A ball screw's shaft is too long for us to groove in one piece, so its first 600 mm becomes a separate plain piece, which is yours. Take the free end as zero.

Two bearings of 40 mm bore, each 15 mm wide, sit against a shoulder at 50 mm. A lock nut on M40x1.5 over the first 20 mm clamps them. From the shoulder on, the piece passes through a machine wall and must stay round and within 50 mm.

At 600 mm it butts against the grooved shaft, 49 mm in diameter. That shaft has a ground spigot, 34.09 h5 and 180 mm long, with a 1.5 mm fillet at its root. The joint must hold 196 kN without play and run true at 1,200 rpm. The grooved shaft must stay cool during joining. Surroundings are oily, with some coolant mist. Yearly need: 100.

No balls run on this piece, so it needs strength rather than a hard skin. It is 42CrMo4 bar, turned at each end.

A shrink fit gives a joint without play. The socket is 34 H5, which makes the greatest interference 0.09 mm. In a 49 mm sleeve that means 141 MPa of pressure and about 400 MPa of hoop stress, against a yield of about 650 MPa. At 350 °C the socket opens by 0.135 mm, so the spigot slides in.

The socket is 185 mm deep, 5 mm more than the spigot, so the end faces meet first. Its last 5 mm are relieved to 34.4 mm for the grinding wheel. A 2 mm chamfer at the mouth clears the spigot's fillet. Socket and butt face are ground in one holding, to keep them square.

The bearing seat is 40 h5 with an undercut at the shoulder. The outside is 48 mm up to 140 mm and 49 mm from there on. It is ground last, on the joined shaft.

CAD program (FreeCAD, mm):

```python
"""Shank."""

import FreeCAD as App
import Part
from FreeCAD import Vector

SHAFT_D = 49
JOURNAL_D = 40
NEAR_JOURNAL = 50
STEP_D, STEP_END = 48, 140
TIP = 20
TIP_CHAMFER = 1.2
RELIEF_D, RELIEF = 37.6, 3  # behind the tip's thread
UNDERCUT_D, UNDERCUT = 39.4, 2  # wheel run-out at the bearing shoulder
CENTRE_D, CENTRE_DEPTH = 6.7, 5.8  # 60 degree centre hole at the free end, without its pilot hole
EDGE = 0.5
JOINT_AT, SOCKET_D, SOCKET_DEPTH, SOCKET_CHAMFER = 600, 34, 185, 2
SOCKET_RELIEF_D, SOCKET_RELIEF = 34.4, 5  # wheel run-out at the socket's floor


def journal(length):
    """(r, z) from a shaft end inward: threaded tip, relief, bearing seat, undercut."""
    r = JOURNAL_D / 2
    return [(r - TIP_CHAMFER, 0), (r, TIP_CHAMFER), (r, TIP), (RELIEF_D / 2, TIP), (RELIEF_D / 2, TIP + RELIEF), (r - EDGE, TIP + RELIEF), (r, TIP + RELIEF + EDGE),
            (r, length - UNDERCUT), (UNDERCUT_D / 2, length - UNDERCUT), (UNDERCUT_D / 2, length)]


def shank_outline():
    return [*journal(NEAR_JOURNAL), (STEP_D / 2 - EDGE, NEAR_JOURNAL), (STEP_D / 2, NEAR_JOURNAL + EDGE), (STEP_D / 2, STEP_END - EDGE), (SHAFT_D / 2, STEP_END), (SHAFT_D / 2, JOINT_AT)]


r, back = SOCKET_D / 2, JOINT_AT - SOCKET_DEPTH
socket = [(r + SOCKET_CHAMFER, JOINT_AT), (r, JOINT_AT - SOCKET_CHAMFER), (r, back + SOCKET_RELIEF),
          (SOCKET_RELIEF_D / 2, back + SOCKET_RELIEF), (SOCKET_RELIEF_D / 2, back), (0, back)]
outline = [(0, CENTRE_DEPTH), (CENTRE_D / 2, 0), *shank_outline(), *socket]
points = [Vector(x, 0, z) for x, z in outline]
profile = Part.Face(Part.makePolygon(points + points[:1]))
shank = profile.revolve(Vector(0, 0, 0), Vector(0, 0, 1), 360)

result = shank
Part.show(result)
```
